Two supports, 80 mm apart, carry the latches and shafts of a circuit breaker's spring mechanism between them, which makes 3,000 a year. In (y, z), back from the front cover and up from the rails, each reaches the roof at z 480 and a back wall at y 156 that slopes from (156, 262) to (203, 125), and holds pivots of 12 at (142, 325), (36, 246) and (60, 300) and a 16 latch pin at (74, 275), which holds the main shaft's 110 N m on a 46 arm, or 2.4 kN; this 30 shaft runs in a bush on the outer face at (142, 165), and a 25 shaft passes at (92, 380), where a 52 backstop enters through the left support. Link pins with 16 heads go in sideways at (99, 148) and (134, 130), the left support carries the trip coil and the right one the closing coil and a switch, and both must back the sheet cover, whose rear face is at y 1.5, beside the push buttons at z 266. The supports also take M4 screws for the trip coil at (66, 226) and (96, 226), for the closing coil at (87, 317) and (117, 317) and for the switch at (34, 360) and (34, 388), M8 x 1 studs at (143, 408) and (58, 180), and 4 mm spring pegs at (86, 199), (43, 299) and (82, 243). The wiring passes at (62, 450) in a grommet for a 30 hole, and a flag's two M4 screws, with 7 heads, go in sideways at (99, 252) and (99, 268).

What matters here is that the pivots of both plates line up. Each plate is laser-cut from 5 mm mild steel S235. The pair is then welded to distance bars, and the pivot holes are reamed through both at once, so the welding can't spoil their line.

The latch pin gives each plate 2.4 / 2 = 1.2 kN. On 16 x 5 = 80 mm² that is 15 N/mm², so the holes need no bushes.

Both plates have all the holes, for either coil and for the switch, so there is one piece to cut instead of two. A 53 hole passes the 52 backstop, and a 35 hole the main shaft. Two 18 openings, which break out through the lower edge, let the link pins in with 1 to spare round their heads.

At the front a nose, 40 wide at its root and 16 at its tip, ends 0.5 behind the cover, which can bend no further when somebody pushes a button. The rear edge is relieved at the wall's bend, so that it seats on the flat faces.

The part in OpenSCAD (millimetres):

```openscad
// Inner plate. One each side of the cam and the latches; both have all the holes.
// Drawn lying flat: x and y here are the breaker's y and z, and the thickness runs along z.

$fn = 96;

function polar(radius, angle) = radius * [cos(angle), sin(angle)];

function bearing_of(way) = atan2(way.y, way.x);

// Where two links meet that hang from start and end; side 1 is left of the line between them.
function knee(start, first, end, second, side) =
    let (span = norm(end - start))
    start + polar(first, bearing_of(end - start)
        + side * acos((pow(first, 2) + pow(span, 2) - pow(second, 2)) / (2 * first * span)));

SIDES = [-1, 1];
CLEAR_4 = 4.5;  // M4 screw hole, ISO 273
SIDE_PLAY = 0.5;
FRAME_T = 4;
CASE_BACK = 160;
DECK_Z = 112;
CASE_TOP = 484;
SLOPE_TOP = [CASE_BACK, 263];
SLOPE_FOOT = [212, DECK_Z];
WALL_Y = CASE_BACK - FRAME_T;
CEILING_Z = CASE_TOP - FRAME_T;
PLATE_T = 5;
PLATE_FRONT = 22;
PLATE_KNEE = [112, 125];
INNER_BOTTOM = 145;
PROP_TIP = 16;  // the bearing plates back the cover beside the buttons
PROP_ROOT = 40;
SHAFT_HOLE = 35;
BEARING_HOLE = 53;
COVER_T = 1.5;
FASCIA_Z = 266;
SWITCH_W = 22;
SWITCH_OUT = 8;
SWITCH_HOLES = 28;
POLE_Y = 303;
CONTACT_GAP = 11;
WIPE = 3.5;
MAIN = [142, 165];
LEVER_PIVOT = [237, 83];
PIN_D = 12;
CRANK_R = 36;
TOGGLE_L = 58;
LEVER_FRONT = 100;
LEVER_REAR = POLE_Y - LEVER_PIVOT.x;
LEVER_TILT = atan((CONTACT_GAP + WIPE) / 2 / LEVER_REAR);
LEVER_PIN = LEVER_PIVOT + polar(LEVER_FRONT, 180 + LEVER_TILT);
CRANK_PIN = knee(MAIN, CRANK_R, LEVER_PIN, TOGGLE_L, -1);
CRANK_ANGLE = bearing_of(CRANK_PIN - MAIN);
SWING = CRANK_ANGLE - bearing_of(knee(MAIN, CRANK_R, LEVER_PIVOT + polar(LEVER_FRONT, 180 - LEVER_TILT), TOGGLE_L, -1) - MAIN);
ROCKER = [MAIN.x, 325];
ROCKER_R = 46;
ARM_ANGLE = 180 + SWING / 2;
DRIVE_PIN = MAIN + polar(ROCKER_R, ARM_ANGLE);
FLAG_SCREWS = [for (up = [104, 120]) DRIVE_PIN + [0, up]];
LATCH = [74, 275];
LATCH_PIN_D = 16;
HALF_SHAFT = [36, 246];
CLOSE_SHAFT = [60, 300];
COIL_SCREWS = [10, 40];
COIL_PIN = 14;
TRIP_COIL = [HALF_SHAFT.x + 6 + COIL_PIN, 226];
CLOSE_COIL = [CLOSE_SHAFT.x + 3 + COIL_PIN, 317];
COIL_HOLES = [for (coil = [TRIP_COIL, CLOSE_COIL], along = COIL_SCREWS) coil + [along, 0]];
PLATE_PIVOTS = [ROCKER, HALF_SHAFT, CLOSE_SHAFT];
PEG_SPAN = 42;
LATCH_SPAN = 56;
PEG_D = 4;
// hold, trip, close
LEVER_PEGS = [LATCH + polar(32, 240), HALF_SHAFT + [14, 12], CLOSE_SHAFT + [15, -16]];
PLATE_PEGS = [
    LEVER_PEGS[0] + polar(LATCH_SPAN, -60),
    LEVER_PEGS[1] + polar(PEG_SPAN, 100),
    LEVER_PEGS[2] + polar(PEG_SPAN, -80)
];
SLIDE_STUD = [58, 180];
CHARGE = [92, 380];
STOP_CRANK_R = 32;
STOP_EYE_R = 11;
FLAG_PIVOT = [143, 408];
PLATE_STUDS = [FLAG_PIVOT, SLIDE_STUD];
MOTOR_SWITCH = CHARGE - [STOP_CRANK_R + STOP_EYE_R + SWITCH_OUT - 4, 6];  // the charging shaft's crank first touches it after 183 of its 190 degrees, when the closing spring already turns the shaft
MOTOR_SWITCH_SCREWS = [for (s = SIDES) MOTOR_SWITCH + [-SWITCH_W / 2, s * SWITCH_HOLES / 2]];
LOOM_HOLE = 30;
PLATE_HOLE = [62, 450];

// The arc that rounds corner p between its neighbours a and b.
function corner_arc(a, p, b, radius) =
    let (
        u = (a - p) / norm(a - p),
        v = (b - p) / norm(b - p),
        half = acos(u * v) / 2,
        centre = p + (u + v) / norm(u + v) * radius / sin(half),
        start = bearing_of(p + u * radius / tan(half) - centre),
        turn = sign(v.x * u.y - v.y * u.x) * (180 - 2 * half),
        steps = ceil($fn * abs(turn) / 360)
    )
    [for (i = [0 : steps]) centre + polar(radius, start + turn * i / steps)];

// A polygon; a third number is that corner's radius.
module outline(corners) {
    n = len(corners);
    xy = [for (c = corners) [c[0], c[1]]];
    polygon([
        for (i = [0 : n - 1])
            each len(corners[i]) > 2
                ? corner_arc(xy[(i + n - 1) % n], xy[i], xy[(i + 1) % n], corners[i][2])
                : [xy[i]]
    ]);
}

module rounds(diameter, centres) {
    for (c = centres)
        translate(c) circle(d = diameter);
}

// The inside of the back wall's slope at that height.
function wall_at(z) =
    let (slope = SLOPE_FOOT - SLOPE_TOP)
    SLOPE_TOP.x + (z - SLOPE_TOP.y) * slope.x / slope.y + FRAME_T * norm(slope) / slope.y;

// A bearing plate's lower edge, where it passes over the pole levers to the back wall.
function plate_knee() = [
    [PLATE_KNEE.x, PLATE_KNEE.y, 10],
    [wall_at(PLATE_KNEE.y), PLATE_KNEE.y]
];

// Its edge from there up the back wall and forward under the roof, relieved at the bend.
function wall_edge() =
    let (bend = SLOPE_TOP.y)
    concat(plate_knee(), [
        [wall_at(bend - 8), bend - 8],
        [WALL_Y - 4, bend - 2],
        [WALL_Y, bend + 6],
        [WALL_Y, CEILING_Z],
        [PLATE_FRONT, CEILING_Z]
    ]);

// The nose on its front edge, just clear of the cover.
function cover_prop() =
    let (tip = COVER_T + SIDE_PLAY)
    [
        [PLATE_FRONT, FASCIA_Z + PROP_ROOT / 2, 5],
        [tip, FASCIA_Z + PROP_TIP / 2, 3],
        [tip, FASCIA_Z - PROP_TIP / 2, 3],
        [PLATE_FRONT, FASCIA_Z - PROP_ROOT / 2, 5]
    ];

linear_extrude(PLATE_T)
    difference() {
        outline(concat(
            [[PLATE_FRONT, INNER_BOTTOM, 5], [PLATE_KNEE.x - 12, INNER_BOTTOM, 10]],
            wall_edge(),
            cover_prop()
        ));
        rounds(BEARING_HOLE, [CHARGE]);
        rounds(SHAFT_HOLE, [MAIN]);
        rounds(PIN_D, PLATE_PIVOTS);
        rounds(LATCH_PIN_D, [LATCH]);
        rounds(8, PLATE_STUDS);  // M8 x 1
        rounds(CLEAR_4, COIL_HOLES);
        rounds(PEG_D, PLATE_PEGS);
        rounds(4, MOTOR_SWITCH_SCREWS);  // M4
        rounds(18, [DRIVE_PIN, CRANK_PIN]);  // the link pins go in here
        rounds(9, FLAG_SCREWS);
        rounds(LOOM_HOLE, [PLATE_HOLE]);
    }
```
